- Two of these, side by side, hold a small basketball rim out from a wall board.
- Datum: the upper rear corner, where the top edge meets the wall board's face.
- Wall board: 18 mm thick. 4 x 45 mm wood screws come through it from behind, 30, 100 and 170 mm below the datum.
- Steel cap: rests on the top edge, its front face 319 mm from the wall board. 4.2 x 25 mm screws come down through it at 149 and 269 mm.
- The cap's sides are of 2 mm sheet, welded to its top from inside along the whole corner. Each side stands 0.7 mm from the outer face of its bracket.
- Inside the cap, the ends of bolts reach back to 308 mm from the wall board. The space between the cap's side and the bolts' centre line is 20 mm wide.
- Load: 50 N down on the ring's front, 617 mm from the wall board, shared by the pair.
- Dry room. Two a year.

Each piece carries a moment of 25 N x 617 mm = 15.4 N m into the wall board. That asks for height at the root, and little at the front. I rout it from 18 mm plywood as a tapered bracket, 217 mm high at the wall and 25 mm at the tip.

Height also keeps the screws lightly loaded. With the bracket turning about its lower corner, the top screw pulls about 57 N.

It ends at 306 mm, 2 mm short of the bolts inside the cap, so nothing has to be notched.

The weld in the cap's corner reaches about 2 mm in from the side. A square top edge would start at 0.7 mm, so it would run about 1.3 mm into the weld and the cap wouldn't seat. Both long top edges therefore have a 3 mm chamfer at 45 degrees, which clears the weld by about 1 mm; either piece then fits either side.

All the screws enter the edges of the plywood, which splits easily there. So each has a pilot hole of 2.8 mm, 28 mm deep, on the centre of the thickness, drilled in a jig. The board's 18 mm leaves over 7 mm of wood on each side of a pilot, but the chamfers narrow that to 4.6 mm at the mouths of the two in the top edge.

The model, in build123d:

```python
"""Gusset."""

from build123d import *

PLY = 18
GUSSET_REACH, GUSSET_ROOT, GUSSET_TIP = 306, 217, 25
GUSSET_SCREWS = (30, 100, 170)  # below its top edge
PILOT = {2.9: 2, 3.5: 2.5, 4: 2.8, 4.2: 2.8}
EDGE_PILOT_DEPTH = 28
GUSSET_CHAMFER = 3  # clears the weld inside the cap
NOSE_END = 319
NOSE_SCREWS = (50, 170)  # behind its end


def outline(*corners, mode=Mode.ADD):
    """A polygon through the corners, in either order."""
    area = sum(a[0] * b[1] - b[0] * a[1] for a, b in zip(corners, corners[1:] + corners[:1]))
    return Polygon(*(corners if area > 0 else corners[::-1]), align=None, mode=mode)


GUSSET_CORNERS = [(0, 0), (GUSSET_REACH, 0), (GUSSET_REACH, -GUSSET_TIP), (0, -GUSSET_ROOT)]
GUSSET_PILOTS = [*[Pos(0, -drop, -PLY / 2) * Rot(0, -90, 0) for drop in GUSSET_SCREWS], *[Pos(NOSE_END - x, 0, -PLY / 2) * Rot(-90, 0, 0) for x in NOSE_SCREWS]]

with BuildPart() as gusset:
    with BuildSketch():
        outline(*GUSSET_CORNERS)
    extrude(amount=-PLY)
    chamfer(gusset.edges().filter_by(Axis.X), GUSSET_CHAMFER)  # the two long top edges
    with Locations(*GUSSET_PILOTS):
        Hole(PILOT[4] / 2, EDGE_PILOT_DEPTH)

result = gusset.part
```
